A heated wax pot needs an outer shell that keeps hands off its heater and carries the handle and electrical parts. Two per machine: 1,200 a year.

Heights are from the deck; angles are round the pot's axis.

- Pot: 61 mm radius; with its heater 62 mm. It is lowered in from above. At 159.5 mm its wall turns outward at 45°.
- A 3 mm rubber seal under that shoulder must be squeezed to 2.4 mm by the shell's upper edge.
- Base: its step carries the shell at 3.4 mm; its spigot has a radius of 64.6 mm. Wiring is done from below.
- Handle at 15°: M3 screws at 22 and 146 mm.
- Cord bush at 45°, 14 mm up: 10 mm hole.
- At 180°: cut-out, 16 mm diameter, at 100 mm, M3 threads 13.5 mm above and below; box screws, M3, at 36 and 135 mm.
- At 168° and 192°: 12 mm lead bushes at 16.5 mm, M3 threads at 58 mm.
- At 160°: aluminium earth tab, 6.3 mm wide, welded on outside at 125 mm; the heater runs on 230 V.
- Wax at 65 °C; full bath about 3 kg.

A round, thin shell with an inturned edge suits spinning. It is spun from 5052 sheet with its foot up, its mouth is trimmed to a cone, the holes are drilled in a jig, the earth tab is welded on, and it is powder coated with the tab masked. The tab, which the model leaves out, earths the shell, so that a fault in heater or wiring can't leave it live.

The outside radius is 66 mm and the wall 1.21 mm. That leaves 2.8 mm of air round the heater and fits over the base's spigot with 0.2 mm to spare.

The lip at 160 mm leans in at 45°, square to the pot's shoulder. Its edge is a cone parallel to that shoulder, so it squeezes the seal evenly, and has a mouth radius of 64 mm. The heater passes with 2 mm to spare, and the cone leads the pot in.

The foot is fully open, for wiring from below. Clearance holes of 3.4 mm take the screws of handle and box from inside. The cut-out and the terminals are screwed on from outside, so their four places are 4.2 mm holes for clinch nuts.

The model, in OpenSCAD:

```openscad
// Bath jacket.

$fn = 96;

SIDES = [-1, 1];
CLEAR_3 = 3.4;
CLINCH_3 = 4.2;  // holes for self-clinching nuts
THIN_SHEET = 1.21;
HANDLE_Z = [8, 148];
HANDLE_LEG = 16;
HANDLE_HOLES = [HANDLE_Z[0] + HANDLE_LEG / 2, HANDLE_Z[1] - HANDLE_LEG / 2];
JACKET_R = 66;
JACKET_H = 160;
JACKET_LIP = 1.15;
JACKET_CORNER = 1.8;
BATH_HANDLE_TURN = 15;
BATH_HANDLE_Z = 6;
BATH_FOOT = 1;
BATH_BASE_T = 2.4;
JACKET_Z = BATH_FOOT + BATH_BASE_T;
GROMMET_D = 10;
GROMMET_TURN = 45;
GROMMET_Z = 14;
CUTOUT_Z = 100;
CUTOUT_HOLE = 17;
CUTOUT_SCREWS = [for (s = SIDES) CUTOUT_Z + s * 13.5];
BLOCK_ANGLES = [for (s = SIDES) 180 + s * 12];
LEAD_HOLE_D = 12;
BATH_BLOCKS_Z = 58;
LEAD_HOLES_Z = 16.5;
BOX_SPACERS = [36, 135];

function arc(centre, r, from, to, steps = 16) =
    [for (i = [0:steps]) let (a = from + (to - from) * i / steps)
        centre + r * [cos(a), sin(a)]];

// Section of the wall as (radius, z), its top bent inwards by 45 degrees.
module wall_section() {
    outer_r = JACKET_CORNER + THIN_SHEET;
    bend = [JACKET_R - outer_r, JACKET_H - JACKET_LIP - outer_r * tan(22.5)];
    lip = [JACKET_R - JACKET_LIP, JACKET_H];
    polygon(concat(
        [[JACKET_R, JACKET_Z]],
        arc(bend, outer_r, 0, 45),
        [lip, lip - THIN_SHEET * [cos(45), sin(45)]],
        arc(bend, JACKET_CORNER, 45, 0),
        [[JACKET_R - THIN_SHEET, JACKET_Z]]
    ));
}

// Radial hole through the wall.
module bore(d, turn, z) {
    rotate([0, 0, turn])
        translate([JACKET_R - 2.5, 0, z])
            rotate([0, 90, 0])
                cylinder(d = d, h = 3.5);
}

difference() {
    rotate_extrude($fn = 360) wall_section();

    // Bath handle and box spacer screws
    for (z = HANDLE_HOLES) bore(CLEAR_3, BATH_HANDLE_TURN, BATH_HANDLE_Z + z);
    for (z = BOX_SPACERS) bore(CLEAR_3, 180, z);

    // Grommet, leads and cutout
    bore(GROMMET_D, GROMMET_TURN, GROMMET_Z);
    for (a = BLOCK_ANGLES) bore(LEAD_HOLE_D, a, LEAD_HOLES_Z);
    bore(CUTOUT_HOLE, 180, CUTOUT_Z);

    // Clinch nuts for the cutout and the bath blocks
    for (z = CUTOUT_SCREWS) bore(CLINCH_3, 180, z);
    for (a = BLOCK_ANGLES) bore(CLINCH_3, a, BATH_BLOCKS_Z);
}
```
